- Two of these, opposite each other, lift a furnace's stainless chamber out of its pit for service.
- Datum: the underside of the chamber's flange, and the chamber's axis.
- Flange: radius 355 mm, 25 thick. The eye is fixed to its rim, and its upper face must stay free for the lid.
- Lid, when closed: radius 355 mm, from 33 to 93 mm above the datum. It may sit up to 5 mm off centre.
- The crane's shackle has a 22 mm pin.
- Load: 1.8 kN straight up on each eye, by a spreader beam. The chamber is lifted without its charge.
- Clamps stand on both sides; keep within 20 mm of width.
- 60 a year. Warm, with traces of ammonia.

The eye must reach past the closed lid, then rise beside it. I cut it from 12 mm plate as one flat piece standing radially, which fits easily between the clamps. Stainless 304 welds to the flange and needs no paint there.

Its foot lies against the flange's rim for 23 of the 25 mm, so the weld ends 2 mm below the seal face. From there the inner edge slopes out to radius 366. That leaves 11 mm beside the lid, and still over 2 mm at its lower edge when it sits at its lowest and 5 mm off centre.

The hole is 26 mm for the 22 mm pin, 79 mm above the datum at radius 392, with 13 mm of metal round it.

The load hangs 37 mm outside the rim. At the foot that gives 1800 x 37 / (12 x 23² / 6) = 63 MPa, about a third of the yield stress.

The part in CadQuery (millimetres):

```python
"""Retort eye. The origin is on the chamber's axis at floor level, so the datum, the flange's underside, lies at z = 1733."""

import cadquery as cq

FLANGE_R, FLANGE_Z, FLANGE_TOP = 355, 1733, 1758
EYE_T = 12
EYE_AT = (392, 1812)
EYE_R = 26
LID_RING_Z = 1769

r, z = EYE_AT
eye = (
    cq.Workplane("XZ")
    .moveTo(FLANGE_R, FLANGE_Z)
    .lineTo(r + 10, FLANGE_Z)
    .lineTo(r + EYE_R, FLANGE_TOP)
    .lineTo(r + EYE_R, z)
    .threePointArc((r, z + EYE_R), (r - EYE_R, z))
    .lineTo(r - EYE_R, LID_RING_Z)
    .lineTo(FLANGE_R, FLANGE_TOP - 2)
    .close()
    .moveTo(r, z)
    .circle(EYE_R / 2)
    .extrude(EYE_T / 2, both=True)
)

result = eye
```
